Two of these pins, on opposite sides of a 133.4 mm circle, line up a tool with a robot's tool changer and then carry the twisting load between them, 5,400 N m at its peak. Each stands in a hardened bush of 12.5 mm bore, chamfered 0.3 mm at its mouth, which reaches from 0.2 to 22 mm behind the tool face, with 14.75 mm of solid aluminium below it; a lock collar nearby stands 20.1 mm out of the face, and the pins must find the tool before it does. The load acts about 5.2 mm above the face, the pins should be replaceable from the front, and a year's need is 600.

Each pin takes 5,400 / 0.1334 = 40.5 kN. Acting about 5.7 mm above the place where the bush begins to support it, this bends the 12.48 mm shank to about 1,200 MPa. Only a hardened steel stands that: 420 stainless, turned, hardened and ground.

The shank runs on into the bush with no step at the face, where the bending is greatest. It widens to 12.7 mm only 3 mm higher up, and this short straight land locates the tool. From there the pin tapers to a rounded tip, 30.15 mm above the face and so 10 mm ahead of the collar.

An M8 stud below the bush only holds the pin in; the side load stays on the shank. A 4 mm hexagon socket in the tip lets the pin be changed from the front.

CAD program (CadQuery, mm):

```python
"""Guide pin, tip up; z = 0 is the mouth of its bush, 0.2 mm below the tool face."""

from math import cos, radians, tan
import cadquery as cq

POINT = 0.5 / tan(radians(59))  # a drill's point, for each mm of its diameter
LEAD_IN = 0.3
SUNK = 0.2  # the bush's mouth lies so far below the tool face
PIN_D, PIN_PROUD, PIN_STRAIGHT, PIN_TIP_D, PIN_NOSE_R = 12.7, 30.15, 7.2, 9.2, 2.2
PIN_SHANK_D, PIN_SHANK_TOP, PIN_SHANK_RAMP, PIN_PLAY = 12.5, 3, 0.7, 0.02
PIN_KEY, PIN_KEY_DEPTH, PIN_KEY_DRILL, PIN_KEY_DRILLED = 4, 5, 4.1, 7
PIN_SEAT = 22
PIN_H, PIN_BUSH_L = PIN_PROUD + SUNK, PIN_SEAT - SUNK
STUD_D, STUD_L, STUD_CHAMFER = 8, 14, 1  # only holds the pin in
STUD_NECK_D, STUD_NECK_L, STUD_RAMP, STUD_ROOT_R = 6, 2, 1.2, 0.6  # DIN 76 thread relief


def revolved(points, z=0):
    """A solid turned about Z, from (radius, height above z) corners."""
    return (
        cq.Workplane("XZ", origin=(0, 0, z))
        .polyline(points)
        .close()
        .revolve(360, (0, 0, 0), (0, 1, 0))
    )


def drilled_hole(d, depth, z):
    return revolved([(0, 0), (d / 2, 0), (d / 2, -depth), (0, -depth - POINT * d)], z)


r, shank, stud, neck = PIN_D / 2, (PIN_SHANK_D - PIN_PLAY) / 2, STUD_D / 2, STUD_NECK_D / 2
seat, end, c = -PIN_BUSH_L, -PIN_BUSH_L - STUD_L, STUD_CHAMFER
pin = revolved([
    (0, PIN_H), (PIN_TIP_D / 2, PIN_H), (r, PIN_STRAIGHT), (r, PIN_SHANK_TOP + PIN_SHANK_RAMP), (shank, PIN_SHANK_TOP),
    (shank, seat + LEAD_IN), (shank - LEAD_IN, seat), (neck, seat), (neck, seat - STUD_NECK_L), (stud, seat - STUD_NECK_L - STUD_RAMP),
    (stud, end + c), (stud - c, end), (0, end),
])
# the root is the highest of the narrowest circles
pin = (
    pin.edges("%CIRCLE")
    .edges(cq.selectors.RadiusNthSelector(0))
    .edges(">Z")
    .fillet(STUD_ROOT_R)
)
pin = pin.faces(">Z").edges().fillet(PIN_NOSE_R)

key = (
    cq.Workplane("XY", origin=(0, 0, PIN_H))
    .polygon(6, PIN_KEY / cos(radians(30)))
    .extrude(-PIN_KEY_DEPTH)
)
result = pin.cut(drilled_hole(PIN_KEY_DRILL, PIN_KEY_DRILLED, PIN_H)).cut(key)
```
